Design the hub that joins two folding propeller blades to a drone's motor. Four per aircraft, 160 a year, outdoors.

Datum: motor axis, z up from the motor's top face, which is 24 mm across. A 4 mm pilot stands 3 mm out of it, and two M3 threads lie at x = ±6. The blades pivot at x = ±19 on M3 screws that come from above. A separate flat plate lies on top and takes the heads of all four screws. Each blade root is 15 mm wide, rounded at R7.5 about its pivot, and with bush and washers it needs exactly 5 mm between hub and plate. Blades must fold about 95 degrees either way and stop there, against the hub.

At 6,500 rpm each blade pulls outward with 740 N.

The blades need a shelf below and the plate above, with a solid core between to carry the plate. The shelf is an arm 11 mm wide and 4.5 mm thick, and the core rises 5 mm over it, to 9.5 mm in all.

At the pivot hole the arm has (11 - 3) x 4.5 = 36 mm², so the full 740 N stretches it with 21 MPa. The blade pulls at its mid-height, 4.75 mm above the arm's middle, and without the plate's help that would add 740 x 4.75 / (8 x 4.5² / 6) = 130 MPa of bending. Even those 151 MPa together are under a third of the yield of 7075-T6, about 500 MPa. The pivot thread has just those 4.5 mm to hold in, which is why I choose 7075-T6.

The core is 24 mm across, like the motor's face, with flats 22 mm apart. Each flat lies 8 mm from its pivot, so the R7.5 root turns past with 0.5 mm to spare. Once the blade is past square, its straight flank meets the core and stops.

It is milled from plate. Where arm and core meet, R2.5 fillets ease the corner. The 4 mm centre hole fits the pilot and keeps the rotor true.

The part in CadQuery (millimetres):

```python
"""Hub."""

import cadquery as cq

M3_CLOSE = 3.2
HUB_SCREW_X = 6
PILOT_D = 4
PIVOT_X = 19
HUB_D, HUB_FLATS, HUB_ARM_W, HUB_ARM_T = 24, 22, 11, 4.5
ROOT_T = 4
BLADE_WASHER_T = 0.5
BUSH_L = ROOT_T + 2 * BLADE_WASHER_T
HUB_H = HUB_ARM_T + BUSH_L

HUB_SCREWS, PIVOT_SCREWS = [(HUB_SCREW_X, 0), (-HUB_SCREW_X, 0)], [(PIVOT_X, 0), (-PIVOT_X, 0)]
HUB_FILLET = 2.5

hub = (
    cq.Workplane("XY")
    .slot2D(2 * PIVOT_X + HUB_ARM_W, HUB_ARM_W)
    .extrude(HUB_H)
    .union(cq.Workplane("XY").circle(HUB_D / 2).extrude(HUB_H))
    .edges("|Z")
    .edges(cq.selectors.BoxSelector((-HUB_D / 2, -HUB_D / 2, 0), (HUB_D / 2, HUB_D / 2, HUB_H)))
    .fillet(HUB_FILLET)
)

# the core's flats stop the blades
flat_x = PIVOT_X + HUB_FLATS / 4
flats = (
    cq.Workplane("XY", origin=(0, 0, HUB_ARM_T))
    .pushPoints([(flat_x, 0), (-flat_x, 0)])
    .rect(2 * PIVOT_X - HUB_FLATS / 2, 2 * HUB_D)
    .extrude(BUSH_L)
)

hub = (
    hub.cut(flats)
    .faces(">Z").workplane(origin=(0, 0, HUB_H))
    .hole(PILOT_D)
    .faces(">Z").workplane(origin=(0, 0, HUB_H))
    .pushPoints(HUB_SCREWS)
    .hole(M3_CLOSE)
    .faces(">Z").workplane(origin=(0, 0, HUB_H))
    .pushPoints(PIVOT_SCREWS)
    .hole(3)
)

result = hub
```
